On top of a coupler's knob, this washer passes the knob's lift to the valve plunger: 900 N when a mechanic forces it against the stop. It lies in a recess of 9.7 mm, 1.6 mm deep, over an aluminium web only 0.9 mm thick with a 4.3 mm hole; the plunger's 3.9 mm journal ends 0.1 mm above the web, and a 3.0 mm shank goes on from there, to be riveted over the washer into a 4.0 mm head. It is in sight and gets wet, and 20,000 are needed each year.

The web would dish if it were loaded near its hole, so the washer must be stiff enough to bear at its rim. It is 9.3 mm across, nearly the width of the recess, and 1.5 mm thick, which brings it flush with the knob's top.

Held at the rim and pulled at the hole, a disc of this shape sees about 1.9 F/t² = 1.9 x 900 / 1.5², or 760 MPa. At 1 mm it would see 1,700 MPa. Even at 1.5 mm soft stainless would bend, so it is stamped from hard 301 spring strip and tumbled.

The hole is 3.1 mm, a slip fit on the shank, so the washer lands on the journal's end and keeps the knob's play. A 90 degree countersink to 4.0 mm lets the rivet fill a cone.

CAD program (CadQuery, mm):

```python
"""Top washer."""

import cadquery as cq

PLAY = 0.1
WASHER_D = 9.3
WASHER_T = 1.5
SHANK_D = 3
RIVET_D = 4

result = (
    cq.Workplane("XY")
    .circle(WASHER_D / 2)
    .extrude(WASHER_T)
    .faces(">Z")
    .workplane()
    .cskHole(SHANK_D + PLAY, RIVET_D, 90)  # the rivet fills the countersink
)
```
